- Job: tie the two halves of a small aircraft's pod together inside the hump above its nose, and set them flush.
- The halves are formed plastic shells that meet on the centre plane with a 0.1 mm gap. Their wall thickness scatters by a tenth or two.
- Inside of the hump along the seam, measured from its open rear edge: the roof runs level forward to a front wall at 44.9 mm, with an inside radius of 16.9 mm between them.
- The roof falls 1.5° to each side of the seam. The front wall curves back 0.3 mm at 6 mm from the seam.
- A tube's collar begins to blend into the front wall 32 mm below the roof.
- Motor leads cross the seam 12 mm below the roof; stay 2 mm clear of them.
- Load: 50 N pulling the halves apart in handling.
- Needed: 60 a year.

The seam has almost no edge to glue, so the strip gives each half a 6 mm wide land: 12 mm in all. It follows the roof, the bend and the front wall in one piece, from 1 mm inside the open edge to 29 mm below the roof, just short of the collar's blend.

It is about 2 mm thick on the straight runs and 2.8 mm in the bend, far from the motor leads. Its outer face stands off the shells by 0.13 to 0.18 mm. On the straight runs a wall 0.1 mm too thick leaves 0.03 mm of that for glue; one 0.2 mm too thick takes it all and 0.07 mm more. Only the shells locate the strip, so it is then bonded 0.1 to 0.2 mm further back and down, where nothing is in its way, with a glue that fills gaps.

It is printed solid in ASA, lying on its edge. The curved profile then lies flat on the bed and needs no support. The seam's load pulls across the layers, but 50 N on some 65 × 2 mm is only 0.4 MPa. The strip lies 1.7 mm inside the middle of the shells' 1.1 mm walls, so the pull also bends it: 50 × 1.7 = 85 N mm on 65 × 2² / 6 = 43 mm³ adds at most 2 MPa. Under 2.5 MPa in all is still little for printed ASA, even across its layers.

CAD program (build123d, mm):

```python
"""Hump strip, in the aircraft's axes: x forward, y to the left, z up. The seam is at y = 0, the hump's open rear edge at x = -5 and the inside of its roof at z = 304.8."""

import functools
import math
from build123d import *

SLIP = 0.2  # play a side between printed pieces
CHORD = 320
AXIS_Z = 243
TUBE_D = 40
POD_HALF, POD_Z, POD_R, POD_WALL, POD_X = 53, (64, 269), 6, 1.1, (-255, -5)
DRAFT = 1.5
STERN = [(-255, 53, 64, 269, 6), (-267, 52.4, 66, 269, 10), (-288, 48, 77, 269, 16), (-310, 40, 94, 268.5, 21), (-332, 28, 117, 267, 20), (-350, 16, 146, 261, 13), (-361, 6, 182, 252, 4.5)]  # x, half width, bottom, top, corner
BOW, HUMP_Z, HUMP_R, SOCKET_X, SOCKET_BLEND, STERN_BLEND = 46, 306, 18, (-378, 124), 8, 3
SOCKET_R = TUBE_D / 2 + SLIP + POD_WALL
JOINT_X, NOSE_TOP = 45, 196
SEAM_STRIP = (12, 3)
SEAM_BOND = 0.18


def tan(angle):
    return math.tan(math.radians(angle))


def block(xs, ys, zs, mode=Mode.ADD):
    """A box between two values on each axis."""
    with Locations((sum(xs) / 2, sum(ys) / 2, sum(zs) / 2)):
        Box(*(abs(b - a) for a, b in (xs, ys, zs)), mode=mode)


def round_bar(d, start, end, mode=Mode.ADD):
    way = Vector(end) - Vector(start)
    with Locations(Plane(start, z_dir=way)):
        Cylinder(d / 2, way.length, align=(Align.CENTER, Align.CENTER, Align.MIN), mode=mode)


def outline(corners, plane=Plane.XY):
    """A sketch through corners (u, v) or (u, v, radius)."""
    with BuildSketch(plane) as sketch:
        Polygon(*[c[:2] for c in corners], align=None)
        if sketch.faces()[0].normal_at().Z < 0:
            Polygon(*[c[:2] for c in corners[::-1]], align=None, mode=Mode.REPLACE)
        for u, v, *radius in corners:
            if radius and radius[0]:
                fillet(sketch.vertices().sort_by_distance((u, v, 0))[0], radius[0])
    return sketch.sketch


def prism(corners, zs, mode=Mode.ADD):
    extrude(outline(corners, Plane.XY.offset(zs[0])), zs[1] - zs[0], mode=mode)


def prism_x(corners, xs, mode=Mode.ADD):
    """corners are (y, z)."""
    extrude(outline(corners, Plane.YZ.offset(xs[0])), xs[1] - xs[0], mode=mode)


def ridged(half, bottom, top, radius, keel=DRAFT):
    """A section (y, z) whose top and bottom fall away from the seam by the draft."""
    fall, rise = (half * tan(angle) for angle in (DRAFT, keel))
    return [(0, bottom), (half, bottom + rise, radius), (half, top - fall, radius), (0, top), (-half, top - fall, radius), (-half, bottom + rise, radius)]


def pod_section(inset=0, top=POD_Z[1], bottom=POD_Z[0]):
    return ridged(POD_HALF - inset, bottom + inset, top - inset, POD_R - inset)


@functools.cache
def pod_body(inset):
    """The pod's outside, or with the wall as inset the room in it. Sockets, hump and nose run past their trim lines."""
    with BuildPart() as body:
        stations = []
        for k, (x, half, bottom, top, radius) in enumerate(STERN):
            before, after = STERN[max(k - 1, 0)], STERN[min(k + 1, len(STERN) - 1)]
            side, keel = (inset * math.hypot(1, (after[i] - before[i]) / (after[0] - before[0])) if 0 < k < len(STERN) - 1 else inset for i in (1, 2))
            stations.append(outline(ridged(half - side, bottom + keel, top - inset, radius - side, DRAFT * (1 + k * k / 4)), Plane.YZ.offset(x + (inset if after[0] == x else 0))))
        loft(stations)
        end = STERN[-1][0] + inset
        prism([(end, 0), (end + 3, 2 * POD_HALF), (0, 2 * POD_HALF), (0, -2 * POD_HALF), (end + 3, -2 * POD_HALF)], (0, HUMP_Z), Mode.INTERSECT)
        round_bar(2 * (SOCKET_R - inset), (SOCKET_X[0] - 8 - inset, 0, AXIS_Z), (STERN[2][0], 0, AXIS_Z))
        fillet([e for e in body.edges() if SOCKET_X[0] < e.center().X and e.geom_type != GeomType.LINE and all(abs(math.hypot(p.Y, p.Z - AXIS_Z) - SOCKET_R + inset) < 0.02 for p in (e @ 0, e @ 0.5, e @ 1))], STERN_BLEND + inset)
        prism_x(pod_section(inset), POD_X)
        with BuildPart() as bow:
            with BuildSketch(Plane.XY.offset(NOSE_TOP - 2 * POD_R)):
                with Locations((POD_X[1], 0)):
                    Ellipse(BOW - inset, POD_HALF - inset)
            extrude(amount=HUMP_Z - inset - NOSE_TOP + 2 * POD_R)
            fillet(bow.edges().sort_by(Axis.Z)[-1], HUMP_R - inset)
            prism_x(ridged(2 * POD_HALF, 0, HUMP_Z - 0.1 - inset, 0), (-CHORD, CHORD), Mode.INTERSECT)
            round_bar(2 * (SOCKET_R - inset), (0, 0, AXIS_Z), (SOCKET_X[1] + 8 + inset, 0, AXIS_Z))
            fillet([e for e in bow.edges() if e.geom_type == GeomType.BSPLINE and abs(e.center().Z - AXIS_Z) < TUBE_D * 0.6], SOCKET_BLEND + inset)
        loft([outline(pod_section(inset, NOSE_TOP), Plane.YZ.offset(x)) for x in (POD_X[1], JOINT_X + 8 + inset)])
    return body.part


xs = (POD_X[1] + 1, POD_X[1] + BOW)
zs = (HUMP_Z - 30, HUMP_Z)
inward = (-1, 0, -1)

with BuildPart() as strip:
    for half, depth, mode in ((SEAM_STRIP[0] / 2, SEAM_BOND, Mode.ADD), (SEAM_STRIP[0], SEAM_STRIP[1], Mode.SUBTRACT)):
        with BuildPart(mode=mode):
            with Locations(Vector(inward).normalized() * depth):
                add(pod_body(POD_WALL))
            block((xs[0] - half, xs[1] + half), (-half, half), (zs[0] - half, zs[1] + half), Mode.INTERSECT)
    block(xs, (-POD_HALF, POD_HALF), zs, Mode.INTERSECT)

result = strip.part
```
